Hold a small depth camera in front of a serving robot's mast so that it watches the floor ahead. The origin is on the mast's flat front face, midway between two M3 threads at y ±20; x points forward, z up.

Needs:
- The camera is 18 × 80 mm and 20 mm deep, and weighs 50 g. Its back is centred at x 14.2, z 28.7. It looks forward and down, 30° from vertical.
- It has two M3 threads in its back at y ±22.5. Between them a right-angle USB-C plug, 12.35 × 6.5 mm, stands up from the back.
- The mast has cable windows 36 mm wide at z 33 to 49 and z -38 to -22; keep both open.
- A cover leaves an opening 83 mm wide for everything that reaches forward.
- Shocks reach 5 g; the view should not shift by more than 0.1°.
- 1,200 a year, indoors.

Two flat faces at a fixed angle call for one sheet with one bend. DC01 at 1.5 mm, laser cut, bent and zinc plated, is enough.

The upright leg lies on the mast from z -6 to about 21, between the two cable windows. The other leg rises forward at 30° to the horizontal. The camera hangs under it with its back against the sheet, so the bend alone sets the viewing angle.

The bracket is 60 mm wide. That covers both camera screws at ±22.5 mm and passes the 83 mm opening with room on each side.

The plug stands where the sheet would be, so a notch 16 mm wide is cut there. It is open at the front edge: the camera can be slid in with its plug already fitted. That leaves 44 mm of sheet beside it. At 5 g the camera weighs 2.5 N and tilts the two legs by about 0.03° together, within the 0.1° allowed. Holes of 3.4 mm take the M3 screws.

The model, in FreeCAD:

```python
"""Camera bracket, drawn in the robot's coordinates: the brief's origin lies at x 206, y 0, z 1001."""

import math
import FreeCAD as App
import Part
from FreeCAD import Vector


def both_sides(points, y=0):
    """Points on the left side, moved out by y, and their mirror images."""
    return [(px, side * (y + py)) for side in (1, -1) for px, py in points]


CLEAR = {2.2: 2.5, 2.9: 3.2, 3: 3.4, 3.5: 4.2, 4: 4.5, 5: 5.5, 6: 6.6}
HOOD_TIP = (246, 1018)
HOOD_LOOK = 30
HOOD_CAMERA = (18, 80, 20)
CAMERA_PITCH = 45
SPINE_FRONT = 206
CAMERA_BRACKET_T, CAMERA_BRACKET_SCREWS = 1.5, [(-20, 1001), (20, 1001)]


def tan(degrees):
    return math.tan(math.radians(degrees))


def rounded(*corners):
    """A polygon; a third number rounds that corner."""
    points = [Vector(c[0], c[1], 0) for c in corners]
    bends = []
    for i, (corner, point) in enumerate(zip(corners, points)):
        if len(corner) == 3:
            r = corner[2]
            back = (points[i - 1] - point).normalize()
            ahead = (points[(i + 1) % len(points)] - point).normalize()
            half = back.getAngle(ahead) / 2
            start = point + back * (r / math.tan(half))
            middle = point + (back + ahead).normalize() * (r / math.sin(half) - r)
            end = point + ahead * (r / math.tan(half))
            bends.append((start, middle, end))
        else:
            bends.append((point,))
    edges = []
    for bend, following in zip(bends, bends[1:] + bends[:1]):
        if len(bend) == 3:
            edges.append(Part.Arc(*bend).toShape())
        edges.append(Part.LineSegment(bend[-1], following[0]).toShape())
    return Part.Face(Part.Wire(edges))


def bent(t, *line):
    """The section of a bent sheet that lies to the left of the line; the inside radius is one thickness."""
    points = [Vector(p[0], p[1], 0) for p in line]
    left = [Vector(0, 0, 1).cross(b - a).normalize() for a, b in zip(points, points[1:])]
    first, last = points[0] + left[0] * t, points[-1] + left[-1] * t
    near, far = [line[0]], [(first.x, first.y)]
    for point, a, b in zip(points[1:], left, left[1:]):
        across = point + (a + b) * (t / (1 + a.dot(b)))
        turns_left = a.cross(b).z > 0
        near.append((point.x, point.y, 2 * t if turns_left else t))
        far.append((across.x, across.y, t if turns_left else 2 * t))
    return rounded(*near, line[-1], (last.x, last.y), *far[::-1])


def extruded(face, amount, plane):
    """A face drawn in XY, placed on a plane and extruded by amount to either side of it."""
    solid = face.translated(Vector(0, 0, -amount)).extrude(Vector(0, 0, 2 * amount))
    return solid.transformed(plane.toMatrix())


def holes(d, points, plane, depth=400):
    """Holes square to a plane, reaching depth to either side of it."""
    return [
        Part.makeCylinder(d / 2, 2 * depth, Vector(px, py, -depth)).transformed(plane.toMatrix())
        for px, py in points
    ]


XZ = App.Placement(Vector(0, 0, 0), App.Rotation(Vector(1, 0, 0), 90))
YZ = App.Placement(Vector(0, 0, 0), App.Rotation(Vector(1, 1, 1), 120))
HOOD = App.Placement(
    Vector(HOOD_TIP[0], 0, HOOD_TIP[1]), App.Rotation(Vector(0, 1, 0), -HOOD_LOOK)
) * App.Placement(Vector(-16.5, 0, 0), App.Rotation())

seat = HOOD * App.Placement(Vector(0, 0, 3 + HOOD_CAMERA[2]), App.Rotation())
x, tip = SPINE_FRONT + CAMERA_BRACKET_T, seat.multVec(Vector(HOOD_CAMERA[0] / 2, 0, 0))

section = bent(
    CAMERA_BRACKET_T,
    (x, CAMERA_BRACKET_SCREWS[0][1] - 6),
    (x, tip.z - (tip.x - x) * tan(HOOD_LOOK)),
    (tip.x, tip.z),
)
bracket = extruded(section, 30, XZ)

cuts = holes(CLEAR[3], CAMERA_BRACKET_SCREWS, YZ)
cuts += holes(CLEAR[3], both_sides([(0, CAMERA_PITCH / 2)]), seat, 3)
# open notch for a right-angle USB-C plug, 12.35 x 6.5
notch = rounded((-5, -8, 2), (15, -8, 2), (15, 8, 2), (-5, 8, 2))
cuts.append(extruded(notch, 3, seat))
for tool in cuts:
    bracket = bracket.cut(tool)

result = bracket.removeSplitter()
Part.show(result)
```
